A mower's driven rear wheel needs a cap over its hub. The wheel's own screws pass through it, so it is also part of the wheel's clamping. Heights are outward from the face of the rim's web, on the wheel's axis.

- The web is flat and 3 mm thick, with five 5.5 mm holes on a 94 mm circle. Behind it is the hub, tapped M5.
- Screws: button head M5 × 16, head 9.5 mm across. At least 8 mm must enter the hub.
- The axle's central screw and washer stand 8.9 mm high, within 9 mm of the axis.
- A trim ring surrounds the cap from radius 59.8.
- The tyre's face is at 9 mm; stand no more than 5 mm beyond it.
- Wheel torque peaks at 15 N m. By friction, that needs about 320 N of clamping at each screw.
- A round badge, 39 mm across, goes in the middle.

Sun, mud, kerbs. 10,000 a year.

Two things shape this cap: it must clear the axle's screw, and it must carry the wheel screws' clamping without collapsing.

For the second, five solid bosses, 13.4 mm across, stand on the web. Each leaves 4.5 mm of plastic under the screw head, so 16 − 4.5 − 3 = 8.5 mm of thread enters the hub. ASA will creep somewhat, and 320 N must remain, so each screw is tightened to twice that, 640 N. The pressure under a head is then 640/47 = 13.6 MPa, about a third of ASA's yield stress of some 45 MPa. This takes about 0.2 × 640 × 0.005 = 0.64 N m, on top of the torque that turns the screw in. The screws should be retightened after the first weeks.

Between the bosses the cap is a shell 2 to 2.5 mm thick. Its inside is 9.5 mm above the web, 0.6 over the axle's screw. The face is at 12 mm, 3 beyond the tyre, and slopes back to the edge at radius 54, so a kerb slides off. The badge has a recess 0.5 mm deep. Its floor is 39.4 mm across, which leaves the badge 0.2 mm of play all round; with a floor of 39 mm it would have none, and could ride up on the recess's sloped edge.

ASA keeps its colour in sunlight. The shape opens toward the web and moulds without slides.

The model, in FreeCAD:

```python
"""Rear hub cap. z points outward from the tyre's face; the face of the rim's web, the brief's datum, is at z = -9."""

import math
import FreeCAD as App
import Part
from FreeCAD import Vector


def polar(r, count, first=0):
    return [(r * math.cos(a), r * math.sin(a)) for a in (math.radians(first + 360 * k / count) for k in range(count))]


SKIN = 2.5  # covers
RIB_DRAFT = math.tan(math.radians(0.6))
REAR_WHEEL = dict(cap=54, screws=47, badge=19.7)  # badge: its recess's floor, with 0.2 of play all round
CAP_SCREW_COUNT = 5
WEB_Z, CAP_SEAT_Z, CAP_FACE_Z = -9, -4.5, 3


def pegs(points, root, tip, d, draft=RIB_DRAFT):
    """Bosses or holes along z, d across at the tip."""
    length = abs(tip - root)
    direction = Vector(0, 0, tip - root)
    return [Part.makeCone(d / 2 + length * draft, d / 2, length, Vector(x, y, root), direction) for x, y in points]


def spun(profile):
    """A profile of (r, z) revolved about z."""
    wire = Part.makePolygon([Vector(r, 0, z) for r, z in profile + profile[:1]])
    return Part.Face(wire).revolve(Vector(0, 0, 0), Vector(0, 0, 1), 360)


w = REAR_WHEEL

r, crown, screws = w["cap"], w["screws"] - 9, polar(w["screws"], CAP_SCREW_COUNT, 90)
outer = spun([(0, CAP_FACE_Z - 0.5), (w["badge"], CAP_FACE_Z - 0.5), (w["badge"] + 0.3, CAP_FACE_Z), (crown, CAP_FACE_Z), (r - 0.2, -3), (r, WEB_Z), (0, WEB_Z)])
part = outer.cut(spun([(0, CAP_FACE_Z - SKIN), (crown - 0.4, CAP_FACE_Z - SKIN), (r - 2.3, -4.6), (r - 2.1, WEB_Z - 1), (0, WEB_Z - 1)]))
part = part.multiFuse([boss.common(outer) for boss in pegs(screws, CAP_FACE_Z, WEB_Z, 13.4)]).removeSplitter()
part = part.cut([*pegs(screws, CAP_FACE_Z + 1, CAP_SEAT_Z, 10.4), *pegs(screws, WEB_Z - 1, CAP_SEAT_Z + 1, 5.5)])

result = part.removeSplitter()
Part.show(result)
```
